The spindle of a wafer spin dryer runs at 3000 rpm in two angular contact ball bearings, mounted back to back. This part keeps their outer rings apart.

- The bearings are 25 × 47 × 12 mm, in a straight housing bore of 47 mm. Their facing sides are 58 mm apart.
- A cover clamps the outer rings and this part against a shoulder.
- The inner rings are clamped by a nut, with a 304 stainless ring of 30 mm outside diameter between them. That ring turns with the shaft.
- The bearings' preload must stay as it is when they are clamped, also when the spindle warms up.
- It must slide into the bore by hand.
- Needed: 30 a year.

Preload depends on the two spacers being equally long: any difference moves one pair of rings against the other. This one is therefore a plain ring, turned from tube a little over length, and then ground to 58 mm side by side with its inner spacer, in one setting. The two must be equal, and their faces parallel, within 2 µm, and they stay together as a pair. Facing each on a lathe wouldn't do: it scatters by about 0.01 mm, and a few µm already change the preload. A shape without steps leaves only that one length and its two end faces to hold.

It is 304 stainless, like the inner spacer, so both grow alike at the same temperature. An aluminium ring would grow about 3.5 µm more for every 10 K (58 mm × 6 × 10⁻⁶ × 10).

The outside is 46.8 mm. That leaves 0.1 mm all round in the bore, so the ring slides in and the bearings alone are located by the housing. The bore is 41 mm, which gives a wall of 2.9 mm to press on the outer rings and stays 5.5 mm clear of the turning spacer.

CAD program (build123d, mm):

```python
"""Outer spacer."""

from build123d import *

ADD, CUT = Mode.ADD, Mode.SUBTRACT
Z = Vector(0, 0, 1)


def disc(d, at=((0, 0),), bore=0):
    with BuildSketch() as sketch:
        with Locations(*at):
            Circle(d / 2)
            if bore:
                Circle(bore / 2, mode=CUT)
    return sketch.sketch


def along_z(sketch, z0, z1, mode=ADD):
    """Extrudes a sketch in (x, y)."""
    extrude(Plane.XY.offset(z0) * sketch, z1 - z0, dir=Z, mode=mode)


SPIN_BEARINGS = (80, 150)
d = 46.8
bore = 41
z0 = SPIN_BEARINGS[0] + 12
z1 = SPIN_BEARINGS[1]

with BuildPart() as ring:
    along_z(disc(d, bore=bore), z0, z1)

result = ring.part
```
